Design the enclosure that turns two loose races and 14 balls into one bearing that a bench worker can pick up. It also keeps grease in and dust out, and it shows on the barrel of a door hinge that gets splashed when floors are mopped.

From the bearing's middle plane and axis: the races are 17.5 mm across and their outer faces lie at ±3.525 mm. Each face is a raised seat of 15.2 mm diameter; the shoulder round it lies at ±2.9 mm and has a 0.6 mm corner radius. The bearing goes into a 7.2 mm joint between barrel sections of 18.28 mm diameter, and must still enter when it hangs by its enclosure. The nearest hinge plate stands 10.3 mm from the axis. The races carry all the door's weight and must turn freely. Yearly need: 2,000,000.

Nothing here bears load, so thin strip is enough: 0.4 mm stainless 304, which stands the splashes without plating. A disc is drawn to a cup and its floor pierced. Once the races, balls and grease are in, the rim is rolled over, so no separate lid is needed.

At 18.8 mm outside, the shell stands just proud of the barrel, clears the plate by 0.9 mm and leaves the races 0.25 mm all round. Its height is 6.7 mm against the bearing's 7.05, which keeps it off the barrel sections.

Inside it is 5.9 mm high for 5.8 mm between the shoulders. That 0.1 mm lets the races turn, and a hanging bearing grows only to 7.15 mm, still under the 7.2 mm joint. The 15.8 mm openings clear the seats by 0.3 mm a side and still catch the shoulders. The 1 mm outer corners suit both the draw and the rolled rim.

The model, in OpenSCAD:

```openscad
// Shell. A drawn cup with its rim rolled in; z = 0 is its middle.

$fn = 96;

SHELL_D = 18.8; // follows the barrel
SHELL_H = 6.7; // lower than the races, so that it carries no weight
SHELL_T = 0.4;
SHELL_R = 1;
SHELL_HOLE = 15.8;

eps = 0.01;

// Section through the axis of a cylinder with rounded rims
module section(d, h, r) {
    offset(r = r)
        offset(delta = -r)
            square([d, h], center = true);
}

module inside() {
    section(SHELL_D - 2 * SHELL_T, SHELL_H - 2 * SHELL_T, SHELL_R - SHELL_T);
}

rotate_extrude()
    intersection() {
        difference() {
            section(SHELL_D, SHELL_H, SHELL_R);
            inside();
        }
        // keeps what lies outside the hole
        translate([SHELL_HOLE / 2, -SHELL_H / 2 - eps])
            square([SHELL_D / 2, SHELL_H + 2 * eps]);
    }
```
